At each end of a linear slide, a steel dust strip has to be clamped to a casting. The strip is 20 mm wide and 0.1 mm thick, and ends 8 mm beyond the slide's body. Two M3 pan-head screws, heads 5.6 mm across, go through it, 11 mm apart and 4.2 mm from the body.

At the motor end the seat is a recess, 34.5 mm wide, that reaches 9.5 mm from the body, with 3.2 mm corner radii. The slider stops short of the body's ends, so height is free. If the strip jams, it pulls with up to 155 N, and one end of it has slots, so there only friction holds it.

We use 10,000 of these clamps a year, indoors.

A flat clamp bar in these numbers is a stamping: 304 stainless, 1 mm thick, tumbled to take off the burr.

It is 33 × 8 mm. That covers the strip's full width and fits the recess with 0.75 mm at each side. Two 3.4 mm holes, 11 mm apart, take the screws.

Friction has to hold the slotted end. Tightened to 0.6 N m, an M3 screw clamps with about 0.6 / (0.2 × 0.003) = 1,000 N. Two screws and two faces at a friction of 0.15 hold 600 N, against the jam's 155 N.

Two more holes, 2.4 mm, stand 13.5 mm from the middle, outside the strip. They are pilots for the press: the holes are pierced at the first station, and the second blanks the outline on these pilots, so outline and screw holes agree. Two corners are rounded to 2.5 mm and the others to 0.8 mm.

The part in FreeCAD (millimetres):

```python
"""Strip retainer. The origin is the middle of its underside, 4.2 mm from the slide's body; y points away from the body."""

import FreeCAD as App
import Part
from FreeCAD import Vector

SIDES = (-1, 1)
CLEAR = {2: 2.4, 2.5: 2.9, 3: 3.4, 4: 4.5, 5: 5.5}  # clearance holes for metric screws, by thread size
RETAINER_W, RETAINER_L, RETAINER_T = 33, 8, 1
RETAINER_SCREW_X = 5.5
RETAINER_PILOT_X, RETAINER_PILOT_D = 13.5, 2.4


def upright_edges(shape, side):
    """The upright edges on one side of the part in y."""
    return [e for e in shape.Edges
            if abs(e.CenterOfMass.z - RETAINER_T / 2) < 1e-6 and side * e.CenterOfMass.y > 0]


def holes(points, d, depth):
    """Holes going up from each point."""
    return [Part.makeCylinder(d / 2, depth, p) for p in points]


retainer = Part.makeBox(RETAINER_W, RETAINER_L, RETAINER_T, Vector(-RETAINER_W / 2, -RETAINER_L / 2, 0))
retainer = retainer.makeFillet(0.8, upright_edges(retainer, -1))
retainer = retainer.makeFillet(2.5, upright_edges(retainer, 1))

retainer = retainer.cut(holes([Vector(s * RETAINER_SCREW_X, 0, 0) for s in SIDES], CLEAR[3], RETAINER_T))
retainer = retainer.cut(holes([Vector(s * RETAINER_PILOT_X, 0, 0) for s in SIDES], RETAINER_PILOT_D, RETAINER_T))

result = retainer
Part.show(result)
```
